The height knob of a robotic mower is held by a screw from above. We need a cover that hides the screw, keeps water and dirt out of its hole, and shows which height is set.

Measure from the knob's top face. The knob has a round recess, 42 mm across and 2 mm deep. In the middle of its floor is the screw's well, 11.2 mm across at the mouth and 10.8 mm at the bottom. The screw's head comes to 6.8 mm below the recess floor.

The owner reads the setting from standing height against marks round the knob. With X square to the drive shaft's flats, the pointer lies at 105 degrees, anticlockwise from above, when the knob is at its clockwise stop. That is the first mark; from there the knob turns 330 degrees anticlockwise to its other stop. The cover must come off for service without damage. It lives in sun and rain and is gripped by wet hands. Quantity: 20,000 a year.

The knob offers two round holes and no thread, so the cap holds by being soft and slightly large. TPE does that, and it survives being prised out.

A 2 mm plate fills the recess level with the knob's top, where fingers can't catch its edge. Under it a plug goes 5 mm into the screw's well and stops 1.8 mm above the head. The plug is 11.7 mm across in the 11.2 mm well, 4% over size, so it both grips and seals. Its end narrows to 10.4 mm to find the hole. It is hollow, which lets it give and sinks the top less than a solid plug would. Its wall is still 2.4 mm thick at the root, more than the 2 mm plate, so a shallow ring may show on top; grip and seal don't suffer from it.

The pointer is a groove 7 mm wide and 0.8 mm deep, from near the middle out through the edge. It is wide enough to read while standing. Nothing keys the round cap, so it is pressed in with the knob at its clockwise stop and the groove on the first mark. Pressed in at the other stop with the groove on that mark, it would read 30 degrees wrong.

CAD program (CadQuery, mm):

```python
"""Knob cap. The knob's axis is the z axis, and its top face lies at z = 249."""

import math
import cadquery as cq

DRAFT = 1.0
TIGHT = 0.08
KNOB_TURN = 330


def polar(radius, angle, centre=(0, 0)):
    return centre[0] + radius * math.cos(math.radians(angle)), centre[1] + radius * math.sin(math.radians(angle))


KNOB_TOP = 249
KNOB_CAP_R = 21
KNOB_CAP_LOW = KNOB_TOP - 2

pointer = 90 + (360 - KNOB_TURN) / 2

cap = cq.Workplane("XY", origin=(0, 0, KNOB_CAP_LOW)).circle(KNOB_CAP_R + TIGHT / 2).extrude(KNOB_TOP - KNOB_CAP_LOW)

# a soft plug, 4 % over the size of the screw's well
plug = (
    cq.Workplane("XZ")
    .polyline([(3.4, KNOB_CAP_LOW), (3.6, KNOB_CAP_LOW - 5), (5.2, KNOB_CAP_LOW - 5), (5.76, KNOB_CAP_LOW - 4), (5.84, KNOB_CAP_LOW)])
    .close()
    .revolve(360, (0, 0, 0), (0, 1, 0))
)

# the pointer's groove, from r = 4 out past the rim, narrowing toward its floor
groove_plane = cq.Plane(
    origin=(*polar(4 + KNOB_CAP_R / 2, pointer), KNOB_TOP),
    xDir=(*polar(1, pointer), 0),
    normal=(0, 0, -1),
)
groove = (
    cq.Workplane(groove_plane)
    .placeSketch(cq.Sketch().rect(KNOB_CAP_R, 7).vertices().fillet(3))
    .extrude(0.8, taper=DRAFT)
)

result = cap.union(plug).cut(groove)
```
